Design the piece that holds a pocket handle against the inside of an instrument's 3 mm plastic wall. Datum is the wall's outer face at the handle's centre. The pocket passes through the wall: 76 x 30 at the datum, narrowing 1 degree a side, 26 deep. On its long axis stand two bosses, 85.5 apart, ending 9.5 behind the datum, with 2.4 mm holes for 2.9 mm tapping screws.

The wall is flat for 36 mm above the centre, where the roof's curve begins, and for at least 65 mm to either side. A lift of 200 N acts 12 mm behind the datum and tilts the handle; about 100 N in total along the screws keeps its flange from lifting. The hold mustn't slacken if plastic settles slightly. Dry indoor air, 10 to 40 °C. Two per instrument, 2,000 a year.

A rigid plate would lose its grip as the plastic settles, so this one works as a spring: a shallow U in 1.5 mm galvanised steel, laser cut and bent twice.

Its legs stand on the wall, 116 apart over their outsides. The floor lies 10 behind the datum, 0.5 clear of the bosses, and the screws close that gap. Each screw pulls 14.5 inside its leg. With 39 mm of strip beside the opening, F = 6EIδ / (a²(3L − 4a)) gives about 115 N a screw, or 230 N against the 100 needed. The stress is 115 × 14.5 / 14.7 = 113 MPa.

The width of 70 reaches 35 above the centre and stays off the roof's curve. The opening, 76.8 x 30.8, clears the pocket, and 3.5 mm holes take the screws.

The part in build123d (millimetres):

```python
"""Handle clamp."""

from build123d import *

WALL = 3
BEZEL_H = 158
LCD_T = 9
GASKET_GAP = 2
CARRIER_BACK = GASKET_GAP + LCD_T
POCKET_W, POCKET_H, POCKET_DEPTH, POCKET_WALL = 72, 26, 24, 2
HANDLE_SCREWS, HANDLE_BOSS, CLAMP_L, CLAMP_W = 85.5, 9.5, 116, 70
CLAMP_BACK = HANDLE_BOSS + 0.5  # the screws spring the clamp down onto the bosses; it is drawn unsprung
SHEET = 1.5
BEND_R = 1.5


def folded(line):
    with BuildSketch() as s:
        with BuildLine():
            FilletPolyline(*line, radius=BEND_R + SHEET / 2)
        trace(line_width=SHEET)
    return s.sketch


def channel(width, floor, rim):
    """A U by its outside width, the height of its floor's middle and that of its legs' ends."""
    x = (width - SHEET) / 2
    return [(-x, rim), (-x, floor), (x, floor), (x, rim)]


CARRIER_LINE, CLAMP_LINE = (channel(width, -back - SHEET / 2, -WALL) for width, back in ((BEZEL_H, CARRIER_BACK), (CLAMP_L, CLAMP_BACK)))  # their legs stand on the shell's wall


def clamp_holes():
    with BuildSketch() as s:
        RectangleRounded(POCKET_H + 2 * POCKET_WALL + 0.8, POCKET_W + 2 * POCKET_WALL + 0.8, 4)
        with GridLocations(0, HANDLE_SCREWS, 1, 2):
            Circle(3.5 / 2)
    return s.sketch


with BuildPart() as p:
    extrude(Plane.YZ * folded(CLAMP_LINE), CLAMP_W / 2, both=True)
    extrude(clamp_holes(), -2 * POCKET_DEPTH, mode=Mode.SUBTRACT)

result = p.part
```
